- Holds a drone's folded arm during transport, and swings out of the way for flight.
- It turns on a vertical M4 × 40 bolt with a lock nut, through a lug 30 mm high and 11 mm wide, which ends 5.5 mm beyond the bolt's axis. The lug stands on a block 52 mm high, whose face is 8 mm from that axis on the other side; the clip must swing clear of it. It swings about 200 degrees and must stay where it is put.
- The arm to be held is a 40 mm round tube. It lies level, at the lug's mid-height, square to the clip, with its axis 62.8 mm from the bolt.
- The tube is pushed in and pulled out by hand, horizontally, and must resist a 40 N pull.
- Outdoors, with spray residue and grit.
- 12,000 a year.

A snap fit needs no latch to lose, so the clip is a single PA6-GF30 moulding with two sprung jaws, one above the tube and one below. Each is 2.6 mm thick and 13 mm wide, and its tip hooks about 2.2 mm over the tube. That overlap sets the holding force; 40 N is an estimate to be tested, since damp softens nylon.

At the other end a fork straddles the lug. The bolt's head drops into a round well and the nut into a hexagonal one, so only one key is needed, and the lock nut sets the friction that keeps the clip where it is left.

The web between fork and jaws is cored from both faces into a lattice, which avoids a thick block. It is moulded lying flat, so the jaws' profile needs no slides; two side pins form the wells.

The model, in build123d:

```python
"""Arm clip."""

import math
from functools import cache
from build123d import *

X = Vector(1, 0, 0)
Z = Vector(0, 0, 1)
CUT = Mode.SUBTRACT
DRAFT = 0.6
TUBE_D = 40  # the seat of standard 40 mm motor mounts
PIVOT_R = 376
PIVOT_Y = -31
FOLD = 113.3
CLIP_AT, CLIP_LUG, CLIP_SEAT, CLIP_W, JAW_T, JAW_END = (2, 38), 15, 16.7, 13, 2.6, 62
CLIP_ANGLE = 150 - FOLD
FOLDED = Pos(0, PIVOT_Y) * Rot(0, 0, -FOLD) * Pos(0, -PIVOT_Y)
CLIP = Pos(CLIP_AT) * Rot(0, 0, CLIP_ANGLE)
CLIP_REACH = ((Pos(PIVOT_R, 0) * CLIP).inverse() * Rot(0, 0, 60) * Pos(PIVOT_R, 0) * FOLDED).position.X


def level(z):
    return Plane.XY.offset(z)


def inset(points, by):
    """An anticlockwise outline with each side moved inward."""
    corners, moved = [Vector(p) for p in points], []
    for a, b, c in zip([corners[-1], *corners], corners, [*corners[1:], corners[0]]):
        m, n = Z.cross(b - a).normalized(), Z.cross(c - b).normalized()
        moved.append(tuple(b + (m + n) * (by / (1 + m.dot(n))))[:2])
    return moved


def outline(points, plane=Plane.XY, radius=0):
    with BuildSketch(plane) as sketch:
        Polygon(*points, align=None)
        if radius:
            fillet(sketch.vertices(), radius)
    return sketch.sketch


def boss(at, way, d, length, draft=DRAFT, mode=Mode.ADD):
    """A round boss, or one at each of a list of points, of diameter d at its foot; it narrows by the draft."""
    tip = d / 2 - length * math.tan(math.radians(draft))
    planes = [Plane(p, z_dir=way) for p in (at if isinstance(at, list) else [at])]
    add([Solid.make_cone(d / 2, tip, length, p) if draft else Solid.make_cylinder(d / 2, length, p) for p in planes], mode=mode)


def pad(points, plane, height, draft=DRAFT, radius=0, mode=Mode.ADD):
    """An outline raised from the plane, or sunk into it; it narrows by the draft."""
    ease = abs(height) * math.tan(math.radians(draft))
    loft([outline(points, plane, radius), outline(inset(points, ease), plane.offset(height), radius)], ruled=True, mode=mode)


def hole(at, way, d, depth, draft=0):
    boss(at, way, d, depth, draft, CUT)


def cross_hole(at, way, d, span=60):
    hole(Vector(at) - way * (span / 2), way, d, span)


@cache
def make_arm_clip():
    """A fork that swivels on the hinge's lug, a latticed web, and two jaws that each reach 2.2 over the next arm's tube and hold it against a pull of 40 N."""
    seat, r, half = Vector(CLIP_REACH, 0), TUBE_D / 2 + 0.1, CLIP_W / 2

    def on_jaw(radius, angle):
        return seat + Vector(radius, 0).rotate(Axis.Z, angle)

    def side(y):
        e = abs(y) * math.tan(math.radians(DRAFT))
        with BuildSketch(Plane.XZ.offset(y)) as sketch:
            with BuildLine():
                Polyline((9 + e, 0), (9 + e, CLIP_LUG - 4), (6, CLIP_LUG + e), (-6.5 + e, CLIP_LUG + e), (-6.5 + e, 24 - e), (8, 24 - e), (20, 18.5 - e))
                ThreePointArc((20, 18.5 - e), (35, 16 - e), on_jaw(r + JAW_T - e, 120))
                ThreePointArc(on_jaw(r + JAW_T - e, 120), on_jaw(r + JAW_T - e, 90), on_jaw(r + JAW_T - e, JAW_END + 3))
                Polyline(on_jaw(r + JAW_T - e, JAW_END + 3), seat + (19 - e, 28.5 - 2 * e), seat + (21 - 2 * e, 26), on_jaw(r + e, JAW_END))
                ThreePointArc(on_jaw(r + e, JAW_END), on_jaw(r + e, 120), on_jaw(r + e, 180))
                mirror(about=Plane.XZ)
            make_face()
        return sketch.sketch

    with BuildPart() as clip:
        loft([side(y) for y in (-half, 0, half)], ruled=True)
        for y in (-half, half):
            with BuildSketch(Plane((25.5, y, 0), x_dir=X, z_dir=(0, -y, 0))):
                with GridLocations(7.6, 7.4, 4, 4):
                    Rectangle(5.8, 5.6)
            extrude(amount=half, taper=1, mode=CUT)
            for s in (1, -1):
                for points in ([(6.5, 17), (8.5, 15.8), (20, 15.8), (8, 21.5), (6.5, 21.5)], [(41.6, 6), (46.5, 16), (41.6, 14.6)]):
                    pad([(x, s * z) for x, z in points[::s]], Plane.XZ.offset(y), (1.2 - half) * y / half, 1, mode=CUT)
            extrude(outline([(-7, y / 2.6), (-2.5, y * 1.08), (-7, y * 1.08)]), 25, both=True, mode=CUT)
        cross_hole((0, 0, 0), Z, 4.2)
        hole((0, 0, CLIP_SEAT), Z, 7.4, 8, -DRAFT)
        with BuildSketch(level(-25)):
            RegularPolygon(3.65, 6, major_radius=False)
        extrude(amount=25 - CLIP_SEAT, taper=DRAFT, mode=CUT)
    return clip.part


result = make_arm_clip()
```
